- Right wall of a 160 kg tracked mower's frame; carries one track, its drive and the deck's pivots.
- Datum: ground below the cutter's axis; y rearward, z up, mm.
- Gearmotor seats on the outer face: shaft at y 220, z 275; four M8 screws at radius 52, at 35, 185, 255 and 325° from rearward. Its 124 mm bell passes inward at y 191, z 355 and needs a pilot.
- Track beam: inner face 47 outboard of that seat, z 68 to 146, y −345 to 430.
- Deck pivots: 22 mm spigots at z 335, y −296 and 14.
- Front crossmember: y −408 to −353, z 300 to 367. Battery tray: underside z 315, back to y 367. Rear crossmember: leg at y 285 to 289.
- Gusset at y −120 and ribs at y 105 and 287: 4 mm plates that stand on the foot between wall and beam, each with a 20 mm tab through the wall at z 180.
- Rail: 5 mm flat welded on the top edge at z 367, y −408 to 129. Cable clip: M5 screw at y −182, z 326.
- Worst loads: 900 N sideways at the ground; 108 N m from the gearmotor.
- Mud and rain. 400 a year.

The wall has to hold a track that runs outside it, so the side force at the ground bends it. At z 300 that is 900 × 0.3 = 270 N m. About 500 mm of wall remains there beside the bell's notch, and 5 mm plate sees 130 MPa. S355 takes that with room for jolts.

The plate is laser-cut, and its foot is folded outward into a shelf 47 mm wide and 565 mm long, which meets the beam's face for welding. The inside radius is 10 mm.

The notch has a radius of 62.3 mm, 0.3 more than the bell, so it pilots the gearmotor. It is open at the top because the bell stands higher than the wall. Ahead of y −265 the wall reaches down only to z 300; there it holds the crossmember and the front pivot. Slots of 20.2 mm locate the crossmembers and the tray by their tabs before welding.

CAD program (CadQuery, mm):

```python
"""Right side plate. x = 0 is its outer face, 305 mm to the right of the cutter's axis, and +x points inward; y and z are the brief's."""

import math
import cadquery as cq

SHEET = 3
PLATE = 4
WALL = 5
TAB_L, TAB_PLAY = 20, 0.2  # tabs and slots locate the pieces of a weldment, and are welded flush
NARROW_SLOT = 3.8  # for 3 mm tabs in the side plates, as narrow as the laser cuts them
CLEAR = {3: 3.4, 4: 4.5, 5: 5.5, 6: 6.6, 8: 9, 10: 11, 12: 13}  # clearance holes by thread


def polar(centre, radius, angle):
    return centre[0] + radius * math.cos(math.radians(angle)), centre[1] + radius * math.sin(math.radians(angle))


TRACK_X = 390
SPROCKET = (220, 275)
MOTOR_OFFSET = 85
MOTOR_ANGLE = 110
BELL_R = 62
GEAR_SCREW_R, GEAR_SCREW_ANGLES = 52, (75, 145, -145, -75)
MOTOR_AXIS = polar(SPROCKET, MOTOR_OFFSET, MOTOR_ANGLE)
GEAR_SCREWS = [polar(SPROCKET, GEAR_SCREW_R, MOTOR_ANGLE + a) for a in GEAR_SCREW_ANGLES]
BEAM_W = 76
FRAME_X = 305
RAIL_Z = 372
FRAME_FRONT, FRAME_REAR, NOSE_Z, SHELF_Z = -408, 367, 300, 125
SHELF_W, SHELF_R = TRACK_X - BEAM_W / 2 - FRAME_X, 2 * WALL
WAIST_Y, SHELF_FRONT, SHELF_REAR, KNEE_Z = -200, -265, 300, 215
TAIL_Z, NOTCH_R = 360, BELL_R + 0.3  # the notch pilots the gearmotor's bell
GUSSET_Y = -120
RIB_TAB_Z = 180
FRAME_RIB_Y = (105, 287)
CROSS_TOP = RAIL_Z - WALL
CROSS_DEPTH = 52
REAR_TAB_Z = 299
CROSS_TAB_Z = (NOSE_Z + CROSS_TOP) / 2
TRAY_Z = 315
TRAY_TAB_Y = 325
CLIP_AT = (-182, 326)
FRONT_PIVOT, REAR_PIVOT = (-296, 335), (14, 335)
PIVOTS = (FRONT_PIVOT, REAR_PIVOT)
PIVOT_SPIGOT = 22


def slot(t):
    """Width and length of the slot for a tab in metal t thick."""
    return t + TAB_PLAY, TAB_L + TAB_PLAY


notch_front, notch_rear = MOTOR_AXIS[0] - NOTCH_R, MOTOR_AXIS[0] + NOTCH_R
foot = SHELF_Z + WALL + SHELF_R

# a third number rounds that corner
corners = [(FRAME_FRONT, CROSS_TOP), (FRAME_FRONT, NOSE_Z, 6), (WAIST_Y, NOSE_Z, 30), (WAIST_Y, KNEE_Z, 30), (SHELF_FRONT, KNEE_Z, 30), (SHELF_FRONT, foot),
           (SHELF_REAR, foot), (SHELF_REAR, foot + 40, 30), (FRAME_REAR, NOSE_Z, 30), (FRAME_REAR, TAIL_Z, 4), (notch_rear, TAIL_Z), (notch_rear, MOTOR_AXIS[1])]

plate = (
    cq.Workplane("YZ")
    .polyline([c[:2] for c in corners])
    .threePointArc((MOTOR_AXIS[0], MOTOR_AXIS[1] - NOTCH_R), (notch_front, MOTOR_AXIS[1]))
    .lineTo(notch_front, CROSS_TOP)
    .close()
    .extrude(WALL)
)
for c in corners:
    if len(c) > 2:
        plate = plate.edges(cq.selectors.NearestToPointSelector((WALL / 2, c[0], c[1]))).fillet(c[2])

plate = (
    plate
    .pushPoints(PIVOTS).circle((PIVOT_SPIGOT + TAB_PLAY) / 2).cutBlind(WALL)
    .pushPoints(GEAR_SCREWS).circle(CLEAR[8] / 2).cutBlind(WALL)
    .pushPoints([CLIP_AT]).circle(CLEAR[5] / 2).cutBlind(WALL)
    .pushPoints([(FRAME_FRONT + PLATE / 2, CROSS_TAB_Z), (FRAME_RIB_Y[1], REAR_TAB_Z), *[(y, RIB_TAB_Z) for y in (GUSSET_Y, *FRAME_RIB_Y)]])
    .rect(*slot(PLATE)).cutBlind(WALL)
    .pushPoints([(FRAME_FRONT + CROSS_DEPTH + SHEET / 2, CROSS_TAB_Z)]).rect(NARROW_SLOT, TAB_L + TAB_PLAY).cutBlind(WALL)
    .pushPoints([(TRAY_TAB_Y, TRAY_Z + SHEET / 2)]).rect(TAB_L + TAB_PLAY, NARROW_SLOT).cutBlind(WALL)
)

# the shelf, folded outward from the plate's foot
shelf = (
    cq.Workplane("XZ", origin=(0, SHELF_REAR, 0))
    .moveTo(-SHELF_W, SHELF_Z)
    .lineTo(-SHELF_R, SHELF_Z)
    .tangentArcPoint((WALL, foot), relative=False)
    .lineTo(WALL, foot + 1)
    .lineTo(0, foot + 1)
    .lineTo(0, foot)
    .tangentArcPoint((-SHELF_R, SHELF_Z + WALL), relative=False)
    .lineTo(-SHELF_W, SHELF_Z + WALL)
    .close()
    .extrude(SHELF_REAR - SHELF_FRONT)
)

result = plate.union(shelf)
```
